This cover closes the top of a toy quadcopter's hub and is the face the customer sees first. Positions in mm: x, y from the centre, z from the floor.

- Sits on a flat deck at z 30.2, between four guard rings about (±42.5, ±42.5), which have 42.2 radius at the deck and rise to z 32.
- The deck is open under the cover, for the button and the foam: 23 square about the centre, with corners of 5 radius, and 12.9 round about the button.
- Held from below by 1.4 x 8 tapping screws, with heads at z 27, at (14.5, 0), (0, 19), (-13.3, -1.3) and (0, -13.5).
- Guides a 9.9 round button at (0, 9.5), flush with the cover's top at z 38, and stops its 11.6 flange at z 35.
- Holds a foam disc, 5.5 across and 5 high, on a pressure sensor at (8.3, -3), without adhesive. The disc stands on the board at z 27.8.
- Glossy, with no screws in sight.
- 200,000 a year.

Gloss decides the material: ABS takes the polish of its mould. Injection moulding forms the outside and all the fittings inside in one shot.

The rings leave a four-pointed space, so the plinth's sides are arcs of 42.6 mm about the rotor axes, 0.4 mm clear of the rings. Above it the sides slope at 5 degrees, which releases the polished faces. The sides are about 1 mm thick and the roof is 2 mm.

The screws reach 4.8 mm past the deck into four blind bosses with 1.1 mm pilots, so nothing shows on top. The bosses end at the deck and clamp on it.

A collar with a 10.3 mm bore guides the button over 3 mm. Its end, at z 35, is the stop for the flange.

The foam sits in a round well with a flared mouth. Past the flare it is about 5.1 mm across, which squeezes the 5.5 mm disc. A rib across the well ends at z 32.8, exactly 5 mm above the board, and holds the disc down.

Sink marks decide the roof's thickness. Where they meet it, the bosses' walls are 1.15 mm thick, the well's 1.05 mm and the rib 1 mm, while the usual limit is about 60% of the roof. A roof of 1 mm, like the sides, would allow only 0.6 mm and show them all through the gloss. At 2 mm, with its underside at z 36, they come to 58% at most, for about 0.8 g more. The roof is gated at its edge in the button's bore, so that it can still be packed after the thin sides freeze. The gate is trimmed flush, as the button has only 0.2 mm of play on each side.

The part in CadQuery (millimetres):

```python
"""Top cover."""

import math
import cadquery as cq

WALL = 1.0
ROOF = 2.0  # bosses, well and rib stay under 60% of it, against sink marks in the gloss
DRAFT = 1.5
FINE_DRAFT = 0.75  # deep walls and bores
ROOT = 0.3  # radius of hidden inside corners
PILOT = 1.1
BOSS = 3.4
DECK = 30.2
COVER_TOP = 38
PITCH = 85  # between neighbouring rotors
ARM = PITCH / math.sqrt(2)
PLINTH_STAR, PLINTH_H = (42.6, 1.1), 1.2
FOOT_STAR, COVER_SLOPE, COVER_ROUND = (44.1, 1.7), 5, 0.9
ROOM_STAR = (45, 1)
BUTTON_Y = 9.5
BUTTON_D = 9.9
BUTTON_PLAY = 0.2
COLLAR_Z = 35
BOARD_Z, BOARD_T = 27, 0.8
BOARD_TOP = BOARD_Z + BOARD_T
BOARD_SCREWS = [(14.5, 0), (0, 19), (-13.3, -1.3), (0, -13.5)]
BAROMETER, FOAM_D, FOAM_T, FOAM_GRIP = (8.3, -3), 5.5, 5, 0.4  # the foam is drawn free: the barometer presses into it, and its well squeezes it


def up(z):
    return cq.Workplane("XY", origin=(0, 0, z))


def down(z):
    return cq.Workplane(cq.Plane(origin=(0, 0, z), xDir=(1, 0, 0), normal=(0, 0, -1)))


def lean(height, draft=DRAFT):
    """How far a drafted wall leans over that height."""
    return height * math.tan(math.radians(draft))


def star(z, radius, point):
    """Four hollow sides, each an arc about a rotor, with rounded points between them."""
    half = PITCH / 2
    reach = half - math.sqrt((radius + point) ** 2 - half ** 2)
    touch = cq.Vector(reach, 0) + cq.Vector(half - reach, half).normalized() * point
    waist = (ARM - radius) / math.sqrt(2)
    points = [(reach + point, 0), (touch.x, touch.y), (waist, waist), (touch.y, touch.x)]
    sketch = up(z).moveTo(touch.x, -touch.y)
    for _ in range(4):
        tip, start, middle, end = points
        sketch = sketch.threePointArc(tip, start).threePointArc(middle, end)
        points = [(-y, x) for x, y in points]  # a quarter turn
    return sketch.close()


def cover_skin():
    plinth = star(DECK, *PLINTH_STAR).extrude(PLINTH_H).faces(">Z").edges().fillet(0.5)
    foot = star(DECK + PLINTH_H, *FOOT_STAR).extrude(COVER_TOP - DECK - PLINTH_H, taper=COVER_SLOPE)
    return plinth.union(foot).faces(">Z").edges().fillet(COVER_ROUND)


ceiling, bore, well = COVER_TOP - ROOF, BUTTON_D / 2 + BUTTON_PLAY, (FOAM_D - FOAM_GRIP) / 2
room = star(DECK, *ROOM_STAR).extrude(ceiling - DECK, taper=COVER_SLOPE).faces(">Z").edges().fillet(ROOT)
cover = cover_skin().cut(room)

# Collar that guides the button
cover = cover.union(
    down(ceiling).pushPoints([(0, -BUTTON_Y)]).circle(bore + WALL).extrude(ceiling - COLLAR_Z, taper=DRAFT)
)
cover = cover.cut(up(COLLAR_Z).pushPoints([(0, BUTTON_Y)]).circle(bore).extrude(COVER_TOP - COLLAR_Z))

# Screw bosses
cover = cover.union(
    down(ceiling)
    .pushPoints([(x, -y) for x, y in BOARD_SCREWS])
    .circle(BOSS / 2)
    .extrude(ceiling - DECK, taper=DRAFT)
)
cover = cover.cut(up(DECK).pushPoints(BOARD_SCREWS).circle(PILOT / 2).extrude(ceiling - DECK))

# Well that grips the barometer's foam, and the rib that holds it down
foot = cq.Vector(*BAROMETER, DECK)
slant = lean(ceiling - DECK, FINE_DRAFT)
cover = (
    cover.union(cq.Workplane(obj=cq.Solid.makeCone(well + 0.9, well + 0.9 + slant, ceiling - DECK, foot)))
    .cut(cq.Workplane(obj=cq.Solid.makeCone(well, well - slant, ceiling - DECK, foot)))
    .cut(cq.Workplane(obj=cq.Solid.makeCone(well + 0.25, well - 0.05, 0.4, foot)))
)
cover = cover.union(
    down(ceiling)
    .pushPoints([(BAROMETER[0], -BAROMETER[1])])
    .rect(FOAM_D + WALL / 2, WALL)
    .extrude(ceiling - BOARD_TOP - FOAM_T, taper=FINE_DRAFT)
)

result = cover
```
